Operators in gloves press this part on a robot's wrist to guide the arm by hand, and one press must work two small switches together. It lies in a round dish 45.2 mm across and 2.3 mm deep, whose floor is the datum and has a central 24 mm hole; the switches stand 5 mm either side of the centre, with their tops 4.5 mm below the floor. Mastic mist must not get through the hole, the surface is wiped clean, and 500 are needed a year.

The pad has to be a soft key and a seal at once, so I mould it in one piece from TPU.

A disc 44.6 mm across and 1.2 mm thick covers the dish's floor. It overlaps the hole by 10.3 mm all round, which gives a wide ring for bonding and closes the way to mist. The key in the middle is 21 mm across at its foot and stands 0.5 mm above the disc, so a gloved finger finds it. A groove 0.4 mm deep round it leaves a 0.8 mm skin that bends when the key is pressed.

Two plungers under the key reach 4.3 mm down and stop 0.2 mm above the switches, so the pad does not hold them pressed at rest. They taper from 2.6 to 2.4 mm to leave the mould. A plain round pad could be bonded in the round dish at any angle, and a quarter turn out its plungers stand 7.1 mm from the switches. So a peg under the disc, 2 mm across and 1 mm long, stands 17 mm from the centre on the line of the plungers. I ask the dish's designer for a hole for it, 2.3 mm across, through the 1.2 mm floor at x 0, y -17 in the wrist joint's frame. The dish is drawn turned by 35 degrees from that, so in its own frame the hole lies at x 9.75, y -13.93. Without the hole the pad doesn't lie flat. The dish has a peg of its own that sets it to the switches. With 0.3 mm of play at the pad's rim and 0.15 mm at its peg, the pad can turn in the dish by 1.5 degrees, which moves a plunger by 0.13 mm. With the 0.3 mm that the whole pad can shift, a plunger stands at most 0.43 mm off its switch, so the bonding needs no jig. The disc is bonded all round the peg's hole, which keeps mist out of it. Two small pips stand on the disc outside the key.

The part in FreeCAD (millimetres):

```python
"""Button pad, in the frame of its wrist joint: z points out toward the operator, the dish's floor lies at z = 84.2, and the switches stand along y."""

import math
import FreeCAD as App
import Part
from FreeCAD import Vector

BOARD_T = 1.6
BUTTON_FLOOR = 83
PAD_R = 22.5
KEY_R = 10.5
BUTTON_BOARD_AT = 76.1
KEY_STEP = 5
SWITCH_H = 2
KEY_GAP = 0.2
DISH_T = 1.2
PAD_T = 1.2
PIPS_R = 17
PIPS_AT = (40, 160)
PAD_PEG_R, PAD_PEG_H, PAD_PEG_AT = 1, 1, (0, -17)  # enters a 2.3 mm hole in the dish's floor


def polar(r, angle, z=0):
    return Vector(r * math.cos(math.radians(angle)), r * math.sin(math.radians(angle)), z)


def section(corners):
    """A half section to revolve."""
    points = [Vector(r, 0, z) for r, z in corners]
    return Part.Face(Part.makePolygon(points + points[:1]))


floor, top, foot = BUTTON_FLOOR + DISH_T, BUTTON_FLOOR + DISH_T + PAD_T, BUTTON_BOARD_AT + BOARD_T + SWITCH_H + KEY_GAP
pad = section([(0, floor), (PAD_R - 0.2, floor), (PAD_R - 0.25, top), (KEY_R + 1, top), (KEY_R + 0.7, top - 0.4), (KEY_R, top - 0.4), (KEY_R - 0.4, top + 0.5), (0, top + 0.5)]).revolve(Vector(0, 0, 0), Vector(0, 0, 1), 360)
plungers = [Part.makeCone(1.2, 1.3, floor - foot, Vector(0, y, foot)) for y in (-KEY_STEP, KEY_STEP)]  # on the two switches
peg = Part.makeCone(PAD_PEG_R - 0.1, PAD_PEG_R, PAD_PEG_H, Vector(*PAD_PEG_AT, floor - PAD_PEG_H))  # sets the plungers to the line of the switches
pips = [Part.makeCone(1.2, 0.9, 0.4, polar(PIPS_R, angle, top)) for angle in PIPS_AT]

result = pad.multiFuse(plungers + [peg] + pips).removeSplitter()
Part.show(result)
```
